We need a small brace for the steel skirt round a warehouse robot. The skirt is 3 mm thick, runs round the base plate's edge and rises 38 mm above its top. Take the plate's top and the skirt's inner face as datum. A weld bead of up to 3 mm leg runs in the corner between them.

A plastic cover is lowered from above. Its edge ends 0.5 mm over the skirt, and its inner face lies 0.2 mm outboard of the skirt's. The cover is flexible, so the brace should also guide that edge in and back it up when someone pushes the robot by hand: 250 N inward, 45 mm above the plate. Indoor use, dry and dusty. 4,000 a year.

One flat plate can do both jobs if it stands on edge, square to the skirt. It is laser cut from 8 mm S355, welded to plate and skirt, and coated with them.

- **Foot:** it reaches 24 mm inward. The lower corner is cut off by 4 mm, which clears the weld bead. That leaves 20 mm on the plate, where the push gives 250 × 45 / (8 × 20²/6) = 21 MPa.
- **Nose:** above the skirt the plate rises another 14 mm, to 52. It stands 1 mm back from the skirt's inner face, so the cover has a little over 1 mm of play before it is backed.
- **Lead-in:** over the top 7 mm the nose slopes back by 3 mm, so a cover that comes down slightly bowed slides outward into place.

The inner edge leans back toward the skirt, since the bending moment falls with height.

The model, in FreeCAD:

```python
"""Skirt gusset. It braces the skirt, and its nose leads in and backs the cover's lower edge."""

import FreeCAD as App
import Part
from FreeCAD import Vector

BASE_Z, BASE_T = 30, 8  # ground clearance, base plate
FLOOR = BASE_Z + BASE_T  # the base plate's top
SKIRT_TOP = 76
GUSSET_T, GUSSET_W, GUSSET_RISE, GUSSET_GAP = 8, 24, 14, 1


def rounded_prism(corners, height):
    """A prism through corners (x, y, radius)."""
    points = [Vector(x, y, 0) for x, y, r in corners]
    solid = Part.Face(Part.makePolygon(points + points[:1])).extrude(Vector(0, 0, height))
    for x, y, r in corners:
        if r:
            middle = Vector(x, y, height / 2)
            solid = solid.makeFillet(r, [e for e in solid.Edges if e.CenterOfMass.distanceToPoint(middle) < 1e-4])
    return solid


skirt = SKIRT_TOP - FLOOR
top = skirt + GUSSET_RISE
gusset = rounded_prism([(4, 0, 0), (GUSSET_W, 0, 0), (GUSSET_W / 2, top, 3), (GUSSET_GAP + 3, top, 2), (GUSSET_GAP, top - 7, 0),
                        (GUSSET_GAP, skirt, 0), (0, skirt - 2, 0), (0, 4, 0)], GUSSET_T)

result = gusset
Part.show(result)
```
